- Holds motor and gears at the end of a floor robot's brush roller, on a deck that tilts up 8°. Datum: roller axis x, y = 0; x rearward, y up, z outward from the case floor's inside. Millimetres.
- Deck wall: outer face z -1.8, 2 thick, with a 23.4 hole on the axis and 1.75 screw holes at (25, 0) and (-28, 0).
- The roller's gear, 12.4 in radius, runs in a 10 × 19 × 5 bearing at z -5.3 to -0.3. The roller itself begins at z -7.3.
- One intermediate gear, 14.8 in radius on a 2 mm pin, is 18 from the roller's axis and 18 from the motor's. Its pinion, 6.8 in radius, begins at z 0.5 and drives the roller's gear. The gears need 8.8 of depth.
- Motor: 24.4 across, 30.8 long, 6.4 boss, two M3 holes 17 apart. It lies inboard, above the roller's tunnel, which is 22.5 in outside radius.
- The deck's pivot is at (-36, 0). A fixed cover lies at y 38.6, the floor at y -19, a chassis edge at z 14.
- 0.2 N m peak, 1,200 rpm, dusty.
- 300,000 a year.

The motor has to clear the tunnel: 22.5 + 12.2 = 34.7 mm from the roller's axis. With the three shafts in one line it sits at 36 mm and clears by 1.3.

I lean that line forward and up, at 140°. The motor then lies close to the deck's pivot and rises little when the deck tilts; the wall round it stays 0.3 mm under the fixed cover. Round the roller's gear the room's radius is only 13 mm, which leaves 4.2 mm above the floor.

The case keeps the gear centres and carries the bearing, so it is glass-filled nylon, moulded as a tub with 1.8 mm walls. A 23 mm nose passes the deck's hole and centres the case. Its bearing seat is 0.3 mm large, with small ribs that crush to fit.

The motor screws against a 2 mm plate. Two columns let long screws pass right through to the deck, so the same screws clamp cover, case and deck.

The intermediate gear's pinion reaches 1.8 mm over the rim of the motor's plate, which stands at z 0.4, while the boss round the pin stops the gear only at z 0.3. Its teeth would rub on a plain plate, so the plate is sunk to z 0 within 7.5 mm of the pin's axis. That leaves 0.3 mm under the teeth, and the plate is still 1.6 mm thick there.

CAD program (build123d, mm):

```python
"""Roller gear case. Seen from the gears' side, so forward is -x."""

import math
from build123d import *

def step(start, length, angle):
    return start[0] + length * math.cos(math.radians(angle)), start[1] + length * math.sin(math.radians(angle))


WALL = 2
THIN_WALL = 1.6
DRAFT = 1
TALL_DRAFT = 0.6
SMALL_PILOT, SMALL_CLEAR, SMALL_BOSS = 1.75, 2.5, 4.8  # 2.2 tapping screw
MODULE = 0.6
PINION_T = 12
CLUSTER_T = 48
STAGE = MODULE * (PINION_T + CLUSTER_T) / 2
GEAR_PIN = 2
BOX_WALL = 1.8
ROLLER_BOX_ROOM = 8.8
GEAR_ROOM_R = 15.5
LOW_GEAR_Z = 0.5
HIGH_GEAR_Z = 4.1
PIN_SEAT_Z = -1
MOTOR_HOLES = 17
MOTOR_BOSS = 6.4
MOTOR_SEAT_Z = 2
MOTOR_ROOM_R = 12.35
SLEEVE_R = 14.1
BEARINGS = {"6800": (10, 19, 5, 12.9), "6803": (17, 26, 5, 19.9), "688": (8, 16, 5, 10.6)}  # bore, outside, width, inner ring
ROLLER_BOX_ANGLE, ROLLER_BOX_SCREWS = 140, (-25, 28)
ROLLER_GEARS = [step((0, 0), 2 * STAGE, ROLLER_BOX_ANGLE), step((0, 0), STAGE, ROLLER_BOX_ANGLE), (0, 0)]
ROLLER_BOX_EARS = [*((-y, 0) for y in ROLLER_BOX_SCREWS), step(ROLLER_GEARS[0], 17.2, 30)]


def disc(d, x=0, y=0):
    with BuildSketch() as sketch:
        with Locations((x, y)):
            Circle(d / 2)
    return sketch.sketch


def outline(*corners):
    """A polygon through (x, y) or (x, y, fillet radius)."""
    area = sum(a[0] * b[1] - b[0] * a[1] for a, b in zip(corners, corners[1:] + corners[:1]))
    with BuildSketch() as sketch:
        Polygon(*[c[:2] for c in (corners if area > 0 else corners[::-1])], align=None)
        for x, y, *radius in corners:
            if radius and radius[0]:
                fillet(sketch.vertices().sort_by_distance((x, y, 0))[0], radius[0])
    return sketch.sketch


def belt(*circles):
    """The outline that a belt takes round (x, y, radius) circles, listed anticlockwise."""
    pairs = list(zip(circles, circles[1:] + circles[:1]))
    normals = [math.degrees(math.atan2(b[1] - a[1], b[0] - a[0]) - math.acos((a[2] - b[2]) / math.dist(a[:2], b[:2]))) for a, b in pairs]
    with BuildSketch() as sketch:
        with BuildLine():
            for (a, b), before, after in zip(pairs, normals[-1:] + normals, normals):
                ThreePointArc(*(step(a, a[2], before + (after - before) % 360 * k) for k in (0, 0.5, 1)))
                Line(step(a, a[2], after), step(b, b[2], after))
        make_face()
    return sketch.sketch


def grown(sketch, by):
    with BuildSketch() as larger:
        add(sketch)
        offset(amount=by, kind=Kind.INTERSECTION)
    return larger.sketch


def prism(sketch, start, end, taper=DRAFT, on=Plane.XY):
    """The sketch drawn from one height to another, narrowing on its way by the taper."""
    way, solids = Vector(0, 0, math.copysign(1, end - start)), []
    for face in sketch.faces():
        solid = Solid.extrude(face.moved(Pos(0, 0, start)), way * abs(end - start))
        if taper:
            sides = [f for f in solid.faces() if abs(f.normal_at().Z) < 0.5]
            solid = solid.draft(sides, Plane((0, 0, start), z_dir=way), taper)
        solids.append(solid.moved(on.location))
    return solids[0] if len(solids) == 1 else Compound(solids)


def pad(sketch, start, end, taper=DRAFT, on=Plane.XY):
    add(prism(sketch, start, end, taper, on))


def pocket(sketch, start, end, taper=DRAFT, on=Plane.XY):
    add(prism(sketch, start, end, taper, on), mode=Mode.SUBTRACT)


def cut(*tools):
    add(list(tools), mode=Mode.SUBTRACT)


def level_edges(shape, z):
    """The edges that lie wholly at one height."""
    return shape.edges().filter_by(lambda edge: all(abs(edge.position_at(k).Z - z) < 0.001 for k in (0, 0.5, 1)))


def eased(shape, z, radius):
    """The body with its edges at one height rounded."""
    body = shape.solid()
    return body.fillet(radius, level_edges(body, z))


def turned(*corners):
    """A body of revolution about z through (radius, height) or (radius, height, fillet radius)."""
    section = outline(*corners)
    with BuildPart() as body:
        revolve(Plane.XZ * section, Axis.Z)
    return body.part.solid()


def lean(height, taper=TALL_DRAFT):
    return height * math.tan(math.radians(taper))


def flat(places):
    return [tuple(p.position)[:2] if isinstance(p, Location) else tuple(p[:2]) for p in places]


def holes(places, d, start, end):
    with Locations(*flat(places)):
        pocket(disc(d), start, end, 0)


def rib_ring(d, on_shaft=False):
    """Ribs that grip a bearing where its seat is 0.3 off its size, and give way by what the moulding scatters."""
    return [disc(1.2, *step((0, 0), d / 2 + (-0.55 if on_shaft else 0.55), 45 * k)) for k in range(8)]


def crush_ribs(d, start, end, on_shaft=False):
    add([prism(rib, start, end, 0) for rib in rib_ring(d, on_shaft)])


def motor_screws(at, angle):
    return [step(at, side * MOTOR_HOLES / 2, angle) for side in (1, -1)]


def gear_case(room, height, motor, motor_angle, sleeve_end, pins, ears, seat=MOTOR_SEAT_Z):
    """Tub with the motor's plate, the gear pin's boss and the cover's screw ear; z = 0 is the floor's inside."""
    pad(grown(room, BOX_WALL), height, -BOX_WALL, TALL_DRAFT)
    with Locations(*ears):
        pad(disc(SMALL_BOSS + 0.4), height, height - 7, TALL_DRAFT)
    cut(eased(prism(room, height, 0, TALL_DRAFT), 0, BOX_WALL / 2))
    with Locations(motor):
        r = SLEEVE_R - 0.2
        add(turned((0, seat + WALL), (r - 0.9, seat + WALL), (r - 0.2, seat + WALL - 0.7), (r - 0.1, -1), (r, -1), (r - lean(-1 - sleeve_end), sleeve_end), (0, sleeve_end)))
        cut(turned((0, seat + WALL), (MOTOR_BOSS / 2 + 0.05, seat + WALL), (MOTOR_BOSS / 2 + 0.05, seat), (MOTOR_ROOM_R, seat, BOX_WALL / 2 * (seat > 0)), (MOTOR_ROOM_R + lean(seat - sleeve_end), sleeve_end), (0, sleeve_end)))
    holes(motor_screws(motor, motor_angle), 3.3, seat, seat + WALL)
    for (x, y), gear_z in pins:
        pocket(disc(15, x, y), gear_z, 0)  # sinks the motor's plate under the pinion's teeth
        pad(disc(5, x, y), gear_z - 0.2, -1, -DRAFT)
        pocket(disc(GEAR_PIN - 0.02, x, y), PIN_SEAT_Z, gear_z, 0)


def cluster_pins(gears):
    return list(zip(gears[1:-1], (HIGH_GEAR_Z, LOW_GEAR_Z)[4 - len(gears):]))


def roller_box_room():
    motor, first, roller = ROLLER_GEARS
    return belt((*roller, 13), (*first, GEAR_ROOM_R), (*motor, MOTOR_ROOM_R + 0.05), (*first, GEAR_ROOM_R))


bearing_d = BEARINGS["6800"][1]
seat = bearing_d / 2 + 0.15
with BuildPart() as case:
    for x, _ in ROLLER_BOX_EARS[:2]:
        pad(belt((x, 0, 2.8), (0, 0, 2.8)), ROLLER_BOX_ROOM, ROLLER_BOX_ROOM - WALL, 0)
        pad(disc(SMALL_BOSS + 0.6, x, 0), ROLLER_BOX_ROOM - 1, -BOX_WALL, TALL_DRAFT)
    gear_case(roller_box_room(), ROLLER_BOX_ROOM, ROLLER_GEARS[0], ROLLER_BOX_ANGLE + 90, -BOX_WALL, cluster_pins(ROLLER_GEARS), ROLLER_BOX_EARS[2:], -THIN_WALL)
    pad(disc(23), -1, -6.3, TALL_DRAFT)
    cut(turned((0, 0), (seat + 0.3, 0), (seat, -0.3), (seat, -5.3), (8.3, -5.3), (8.3, -6.3), (0, -6.3)))
    crush_ribs(bearing_d, -5.3, -0.8)
    with Locations(*ROLLER_BOX_EARS[:2]):
        pocket(disc(SMALL_CLEAR), -BOX_WALL, ROLLER_BOX_ROOM, -DRAFT)
    holes(ROLLER_BOX_EARS[2:], SMALL_PILOT, ROLLER_BOX_ROOM, ROLLER_BOX_ROOM - 5.6)

result = case.part
```
